A depth camera in a delivery robot's forehead looks out through this window. It should look like a slim black band, flush with the white head. Axes: y rearward from the wheel axle, z up from the floor.

- The opening is 132 mm wide at z = 938 and 164 mm at z = 963, with corners of 10 mm below and 4 mm above.
- Only the part above z = 956 has the head shell round it, as a place to hold the window. Below that, moving doors pass and may not be touched.
- The outer face lies at y = −245 on the centre line and should bow gently, like the head.
- The camera is 74 mm wide and points 32° down. Its nearest edge is at y = −241.3. It works in infrared and sees 87° × 58°.
- Wiped daily with cleaning agents.

The window must pass infrared and look black, so it is moulded in infrared-clear PC. Bare, it would not stand the daily wiping: PC scratches easily, and some cleaning agents craze it, which would cloud the camera's view. The face and the exposed rim therefore get an infrared-clear siloxane hard coat, about 0.005 mm thick, which takes the wiping and keeps the agents off the PC. The glued faces are masked and stay bare, for the adhesive.

The camera sets the thickness. With the face bowed to a 520 mm radius, its surface lies 1.3 mm further back at the camera's ends than in the middle. That leaves 2.4 mm in front of the camera there. A 1.8 mm wall fits with about half a millimetre to spare; 3 mm would touch.

So thin a strip would be floppy and would offer little to glue. Its edge therefore turns back into a rim, 6 mm deep in all, which stiffens it and gives the adhesive a face inside the head's notch. No screw or clip enters the camera's view.

The rim narrows slightly toward the front, so that the piece leaves the tool.

The model, in build123d:

```python
"""Brow window."""

from build123d import *

BROW_Z = 956
BROW_WINDOW = ((66, 938), (82, 963))  # half width and height of its lower and upper edge
BROW_FACE_Y, BROW_BOW, BROW_DEPTH = -245, 520, 6


def symmetric(half):
    """A whole outline from its right half."""
    return [*half, *[(-x, *rest) for x, *rest in reversed(half) if x]]


def outline(points, radius=0, plane=Plane.XY):
    """A polygon with rounded corners; a point's third number is a radius of its own."""
    flat = [p[:2] for p in points]
    turn = sum(a[0] * b[1] - a[1] * b[0] for a, b in zip(flat, flat[1:] + flat[:1]))
    with BuildSketch(plane) as sketch:
        Polygon(*(flat if turn > 0 else flat[::-1]), align=None)
        for x, y, *own in points:
            if r := (own[0] if own else radius):
                fillet(sketch.vertices().sort_by_distance((x, y, 0))[0], r)
    return sketch.sketch


def between(*sketches):
    return Solid.make_loft([s.face().outer_wire() for s in sketches], ruled=True)


def brow_outline(y, margin, drop=0):
    """The camera window as seen from the front."""
    (low_x, low_z), (top_x, top_z) = BROW_WINDOW
    return outline(symmetric([(low_x + 0.55 * margin, low_z - margin - drop, 10 + margin), (top_x + 1.8 * margin, top_z + margin, 4 + margin)]), plane=Plane.XZ.offset(-y))


def brow_bow(inset):
    return Solid.make_cylinder(BROW_BOW - inset, 160, Plane((0, BROW_FACE_Y + BROW_BOW, BROW_Z - 80)))


def brow_form(inset):
    return between(brow_outline(-250, -inset - 0.2), brow_outline(-232 + inset, -inset)) & brow_bow(inset)


# The hard coat on the face and the exposed rim, about 0.005 thick, is not drawn.
with BuildPart() as part:
    add(brow_form(0))
    add(brow_form(1.8), mode=Mode.SUBTRACT)
    add(brow_bow(BROW_DEPTH), mode=Mode.SUBTRACT)

result = part.part
```
